- One of a pair of links that keep a care bed's side rail upright while it swings down beside the bed.
- Datum: lower pivot axis. The upper pivot axis is 215 mm above it.
- Lower pivot: shoulder screw with an M8 thread 13 mm long, the first 2.5 mm of it a plain neck, screwed into the link from its outer side. A 16 mm cross bar is permanently joined to the inner face on the same axis; a recess in its end, 8.5 mm wide and 3 mm deep, makes room for the screw's tip.
- Upper pivot: a flanged bush, 12 mm outside and 6 mm deep, pressed in.
- End of travel: the link's edge lands on an 18 mm bar, whose axis lies 20 mm outboard and 45 mm below the datum. The rail must swing at least 125°.
- Load: 3 kN along the link, when someone pushes the rail's top edge with 500 N.
- 160 a year.

A link pinned at both ends carries only push and pull, until it lands on the stop bar, which bends it 45 mm from the lower pivot. If someone leans on the lowered rail with 750 N, each link takes half of that at its upper end, 375 N × sin 133° = 274 N of it crosswise. On a lever of 170 mm that is 46.6 N·m, and with a section modulus of 12 × 20² / 6 = 800 mm³ it makes 58 MPa. So a straight bar with round ends is enough. The thickness comes from the thread: past the screw's neck, 12 mm of S355 gives the M8 thread 9.5 mm of grip, with its tip just through. That is 1.2 diameters, and steel in steel needs about one.

Width is a trade between the bush and the swing. At 20 mm there are 4 mm of steel on each side of the 12 mm bore. The net section is 8 × 12 = 96 mm², which 3 kN loads to 31 MPa. A wider link would meet the stop bar sooner; this one lets the rail swing 133°.

I laser-cut the outline, then ream the upper hole for the bush and tap the lower one, since both need a better bore than the laser leaves. The link is symmetrical, so the same piece serves either end of the cross bar. It is powder-coated after welding, with both holes plugged, and the bush goes in last.

The model, in CadQuery:

```python
"""Rail link."""

import cadquery as cq

ARM_L = 215
LINK_W = 20
LINK_T = 12
PIVOT_M, BUSH_D = 8, 12  # thread of the 10 mm shoulder screws; seat of their bushes


def make_rail_link():
    return (
        cq.Workplane("XZ")
        .pushPoints([(0, ARM_L / 2)])
        .slot2D(ARM_L + LINK_W, LINK_W, 90)
        .pushPoints([(0, 0)])
        .circle(PIVOT_M / 2)
        .pushPoints([(0, ARM_L)])
        .circle(BUSH_D / 2)
        .extrude(LINK_T / 2, both=True)
    )


result = make_rail_link()
```
